Two of these bars, face to face, bridge two fixed knives in a switch for 100 A, so each carries 50 A. They ride in an insulating rotor.

Measure from the rotor axis. In ON the knives point at it from 45° and 135°. They are 3 mm thick, begin at radius 21.5 and may stand up to 5° off these lines. Their side edges, which the bars meet first, are bevelled 20° on both faces, down to 0.8 mm. The rotor lets the bars out in those two directions through openings 8.45 mm wide. Arc plates leave a free way up to radius 29.

A spring clip squeezes the pair at y = 12.5 with about 80 N. Every knife face should get about 19 N. With the clip on it, the pair may be 9.8 mm thick.

In OFF the rotor has turned 45° and a knife points at the middle of the bars; at least 8 mm of air must remain there. The bars must slide onto the knives again 10,000 times, and must stay shut under fault current. Yearly need: 320,000.

The bar must carry 50 A, grip two knives evenly and keep clear of them in OFF. It is stamped from 2.5 mm copper and silvered for the contacts. At 8 mm wide it has 20 mm², or 2.5 A/mm².

The middle runs straight across at y = 9, so its outer edge is at 13 and the OFF gap is 21.5 − 13 = 8.5 mm. The ends turn out to 45° and 135° and reach radius 27.5, which covers 6 mm of each knife.

Pegs pushed up from the sheet set the spacing without extra parts. The middle peg is 1.5 mm high, so two of them equal the knife's 3 mm and the bars lie parallel on it. It stands at y = 8.1. The clip's 80 N then gives 80 × 4.4 / 9.2 = 38 N at the ends, 19 N per knife. Outer pegs of 1.3 mm keep the tips from closing far when they are off the knives. The tips still stand about 1.9 mm apart then, so the knives' 0.8 mm edges slip in and their bevels spread the bars.

Both bars carry current the same way, so a fault pulls them together.

CAD program (CadQuery, mm):

```python
"""Contact bar. Two rock on their middle pegs like a clothes peg. Off the knives they close 0.7 further, onto the outer pegs"""

from math import cos, radians, sin, tan
import cadquery as cq

BAR_W, BAR_T, BAR_R, CHORD = 8, 2.5, 27.5, 9
PEG_D, PEG_Y, PEG_H, REST_R, REST_H = 2.5, 8.1, 1.5, 18.5, 1.3


def polar(r, angle, across=0):
    c, s = cos(radians(angle)), sin(radians(angle))
    return r * c - across * s, r * s + across * c


def outline(*corners):
    """A polygon of corners (x, y), or (x, y, radius) where they are round."""
    shape = cq.Workplane("XY").polyline([c[:2] for c in corners]).close().extrude(BAR_T)
    for x, y, r in (c for c in corners if len(c) == 3):
        shape = shape.edges(cq.selectors.NearestToPointSelector((x, y, BAR_T / 2))).fillet(r)
    return shape


def mirrored(*corners):
    """The corners of a right half, followed by those of the left."""
    return [*corners, *[(-c[0], *c[1:]) for c in reversed(corners)]]


def bar_pegs():
    return [((0, PEG_Y), PEG_H), (polar(REST_R, 45), REST_H), (polar(REST_R, 135), REST_H)]


knee = BAR_W / 2 * tan(radians(22.5))
bar = outline(*mirrored((CHORD + knee, CHORD - BAR_W / 2, 3), polar(BAR_R, 45, -BAR_W / 2) + (2.5,),
                        polar(BAR_R, 45, BAR_W / 2) + (2.5,), (CHORD - knee, CHORD + BAR_W / 2, 1.5)))
for place, high in bar_pegs():
    bar = bar.union(cq.Workplane("XY").center(*place).circle(PEG_D / 2).extrude(BAR_T + high))
    bar = bar.cut(cq.Workplane("XY").center(*place).circle(PEG_D / 2).extrude(high))

result = bar
```
